Please design the four posts of a small shrouded header that takes a server's management cable. Take the middle of the housing as x = y = 0 and the board's top face as z = 0, in mm.

The plug wants posts 0.64 square at 2.5 pitch along x, on the line y = -0.5. The housing is 4.9 wide in y, with a floor at z = 2.6 and a rim at z = 7.2. It grips each post in a 0.6 square seat. Under each post a notch, 1.6 wide and 1.2 high, runs through the housing from side to side. Posts must stay below the rim so that they are not bent in handling.

The header is reflowed on the surface, and the cable may be pulled sideways either way. 20,000 headers a year, in dry air up to 55 °C.

A sideways pull tries to tip the header about its solder joints, so the joints should lie on both sides of the post line. The feet therefore point alternately to -y and +y, each reaching 2.3 mm from its post's centre. This also puts feet on the same side 5 mm apart, leaving 4.36 mm between them.

Each foot is 0.64 mm square in section and lies in its notch with 0.48 mm free on either side and 0.56 mm above. The two feet towards -y stand 0.35 mm out of the housing. The other two end inside it, so they are inspected through the notch.

The posts reach z = 6.6 mm: 4 mm of contact above the floor, and 0.6 mm below the rim. Their tops have a 0.2 mm chamfer.

The material is brass C260, tinned for soldering. The posts press into their seats with 0.04 mm of interference and are bought with the housing.

The part in FreeCAD (millimetres):

```python
"""SMBus posts."""

import FreeCAD as App
import Part
from FreeCAD import Vector

POST = 0.64
POST_POINT = 0.2
SMB_PITCH, SMB_POSTS, SMB_POST_Y, SMB_POST_H, SMB_REACH = 2.5, 4, -0.5, 6.6, 2.3


def row(count, pitch):
    """Evenly spaced offsets about zero."""
    return [(k - (count - 1) / 2) * pitch for k in range(count)]


def post(bottom, top):
    box = Part.makeBox(POST, POST, top - bottom, Vector(-POST / 2, -POST / 2, bottom))
    tip = [e for e in box.Edges if e.CenterOfMass.z > top - 0.001]
    return box.makeChamfer(POST_POINT, tip)


pin = post(0, SMB_POST_H)
posts = []
for k, x in enumerate(row(SMB_POSTS, SMB_PITCH)):
    side = 1 if k % 2 else -1
    foot = Part.makeBox(
        POST,
        SMB_REACH,
        POST,
        Vector(x - POST / 2, SMB_POST_Y + (side - 1) * SMB_REACH / 2, 0),
    )
    posts += pin.translated(Vector(x, SMB_POST_Y, 0)).fuse(foot).removeSplitter().Solids

result = Part.makeCompound(posts)
Part.show(result)
```
